- Bottom member of an upright ring frame in a cage welding head. Sizes run from the middle of its underside.
- A tyre 1,700 across is slid in from the front, and turns about an axis 950 up; keep 20 mm clear of its path.
- Each end joins a post of 200 × 75 channel, open toward the ring. The posts' outer faces are 1,900 apart.
- Corner plates lap its front and back, 200 apart, from 310 mm outward and from 15 mm up. Foot soles are welded on below them.
- Cover sheets take M6 screws at ±250 (35 up) and ±25 (64 up). One head has sheets on both faces, the other on its back only; one piece must serve both.
- On the open face, two guard lugs 620 apart are welded inside it.
- Each lower roller presses outward at 45° with 22 kN, so the corners are pushed apart with 22 × sin 45° = 15.6 kN.
- Scale and spatter; 120 a year.

The posts are 200 × 75 channel, so the sill is the same section in S235, sawn to 1,900 and mitred at 45°. Web and flanges then meet those of the posts all round the joint.

The web lies underneath and the flanges point up. The flanges give the corner plates a face on each side, and the open top lets the guard lugs reach in. At 75 mm high, the sill stays 950 − 850 − 75 = 25 mm from the tyre's path.

Each flange has four M6 threads through its 9 mm. Both flanges get them, so the same piece fits either head and the open face simply has four unused holes. The sheets serve as templates for the threads.

At a pair of threads the section is 2,880 mm², so the corners' push gives 15,600 / 2,880 = 5.4 MPa of plain tension. Bending at the corners comes on top, and has to be tested on the welded frame.

The model, in build123d:

```python
"""Sill."""

from math import radians, tan
from build123d import *

FRAME = 1900
HALF = FRAME / 2
CHANNEL_W, CHANNEL_H, CHANNEL_T = 200, 75, 9  # hot-rolled; its flanges' taper and root radii are left out
SQUARE_MITRE = 45
FLANGE_Y = CHANNEL_W / 2
SHEET_SCREW_R, SHEET_SCREW_PITCH = 915, 500
SEAM_SCREW_R = 886
SEAM_SCREW_PITCH = 50
FLANGE_SCREWS = ((SHEET_SCREW_R, SHEET_SCREW_PITCH), (SEAM_SCREW_R, SEAM_SCREW_PITCH))


def channel(length, start, end):
    """A frame member along X, its back on z = 0, mitred at both ends."""
    with BuildPart() as member:
        with BuildSketch(Plane.YZ):
            Rectangle(CHANNEL_W, CHANNEL_H, align=(Align.CENTER, Align.MIN))
            with Locations((0, CHANNEL_T)):
                Rectangle(CHANNEL_W - 2 * CHANNEL_T, CHANNEL_H, align=(Align.CENTER, Align.MIN), mode=Mode.SUBTRACT)
        extrude(amount=length / 2, both=True)
        with BuildSketch(Plane.XZ):
            Polygon((-length / 2, 0), (length / 2, 0), (length / 2 - CHANNEL_H * tan(radians(end)), CHANNEL_H),
                    (CHANNEL_H * tan(radians(start)) - length / 2, CHANNEL_H), align=None)
        extrude(amount=CHANNEL_W, both=True, mode=Mode.INTERSECT)
    return member.part


length = FRAME
start = SQUARE_MITRE
end = SQUARE_MITRE
middle = 0

with BuildPart() as member:
    add(channel(length, start, end))
    with BuildSketch(Plane.XZ):  # one piece serves both heads, so an open face has these threads too
        for radius, pitch in FLANGE_SCREWS:
            with Locations((middle, HALF - radius)):
                with GridLocations(pitch, 0, 2, 1):
                    Circle(6 / 2)
    extrude(amount=FLANGE_Y, both=True, mode=Mode.SUBTRACT)

result = member.part
```
